Ten M5 countersunk screws, with heads 11.2 mm across and just below the surface, sit evenly round the middle of a 138 mm seat at a robot's shoulder, and this part must cover them and keep out dust and splashes to IP54. The seat is 13 mm wide, with a 140 mm shoulder at one edge; 1 mm beyond the other edge a 149 mm housing turns, and nothing may touch it or stand out past its diameter. From that other edge a dowel's notch, 3 mm wide and 8.5 mm long, cuts right through the seat's wall. A fitter must be able to move the part aside by hand to reach the screws, and 100 are needed a year.

An elastic ring needs no fastener and comes off by hand, so I use silicone. It is cut from extruded tube, which needs no mould.

The ring is 13 mm wide, exactly the seat. That covers the 11.2 mm heads with 0.9 mm to spare on each side, and keeps the full 1 mm to the turning housing. A wider band would use up that gap.

The band covers the notch's side but not its end, which stays open to the gap by about 3 x 2 mm. There the band alone would miss IP54, so once the dowel is in it the notch is filled with silicone sealant, flush with the seat and with its edge at the gap. The sealant must cure before the band goes on, or it would glue the band down.

Its bore is 133 mm, 5 mm under the seat. That is a stretch of 3.8%, which is still easy to move. A bore of 136.8 mm would stretch by 0.9%, too little to keep it snug: the bore of extruded tube this size can vary by more than 1%, and for each 10 degrees of warming silicone grows about 0.25% more than the aluminium seat. The band narrows by about 0.2 mm when fitted, and still covers the heads with 0.8 mm to spare on each side. To roll it over the 149 mm housing it must stretch by 12%, which silicone does easily.

The wall is 2 mm. Fitted, the band is about 142 mm across, 1 mm proud of the shoulder beside it, so a fingertip finds its edge, and still well inside the housing's 149 mm.

The model, in build123d, shows the band before it is fitted:

```python
"""Shoulder band."""

from collections import namedtuple
from build123d import *

TAP_DRILL = {2.5: 2.05, 3: 2.5, 4: 3.3, 5: 4.2, 6: 5, 8: 6.8, 10: 8.5}
BAND_T = 2
BAND_STRETCH = 5  # on the diameter: more than the tube's tolerance and warming use up
Port = namedtuple("Port", "name seat bore land m screw count")
SHOULDER_PORT = Port("Shoulder", 138, 128, 13, 5, 12, 10)
FLIP = Rot(180, 0, 0)
CUT = Mode.SUBTRACT


def core_d(hole):
    return hole.d - hole.fine if hole.fine else TAP_DRILL[hole.d] if hole.thread else hole.d


def drill(holes):
    cutters = []
    for hole in holes:
        core = core_d(hole) / 2
        inward = Plane(hole.place * FLIP)
        cutters.append(Solid.make_cylinder(hole.d / 2, hole.thread or hole.depth, inward))
        if hole.blind:
            cutters += [Solid.make_cylinder(core, hole.depth, inward), Solid.make_cone(core, 0, 0.6 * core, inward.offset(hole.depth))][not hole.thread:]
        if hole.sink:
            cutters.append(Solid.make_cone(hole.sink / 2, core - 0.1, hole.sink / 2 - core + 0.1, inward))
    add(cutters, mode=CUT)


def half_section(points):
    """The face through (radius, z) points; a list of three among them is an arc."""
    runs = [[Vector(r, 0, z) for r, z in (p if isinstance(p, list) else [p])] for p in points]
    edges = []
    for run, following in zip(runs, runs[1:] + runs[:1]):
        edges += [Edge.make_three_point_arc(*run)] if len(run) > 1 else []
        edges.append(Edge.make_line(run[-1], following[0]))
    return Face(Wire(edges))


def sleeve(bore, d, z0, z1):
    return [(bore / 2, z0), (d / 2, z0), (d / 2, z1), (bore / 2, z1)]


def turned(profile, holes=()):
    with BuildPart() as piece:
        revolve(half_section(profile), Axis.Z)
        if holes:
            drill(holes)
    return piece.part


def band_d(port):
    """Before it is stretched over its seat."""
    return port.seat - BAND_STRETCH + 2 * BAND_T


port = SHOULDER_PORT

result = turned(sleeve(port.seat - BAND_STRETCH, band_d(port), -port.land, 0))
```
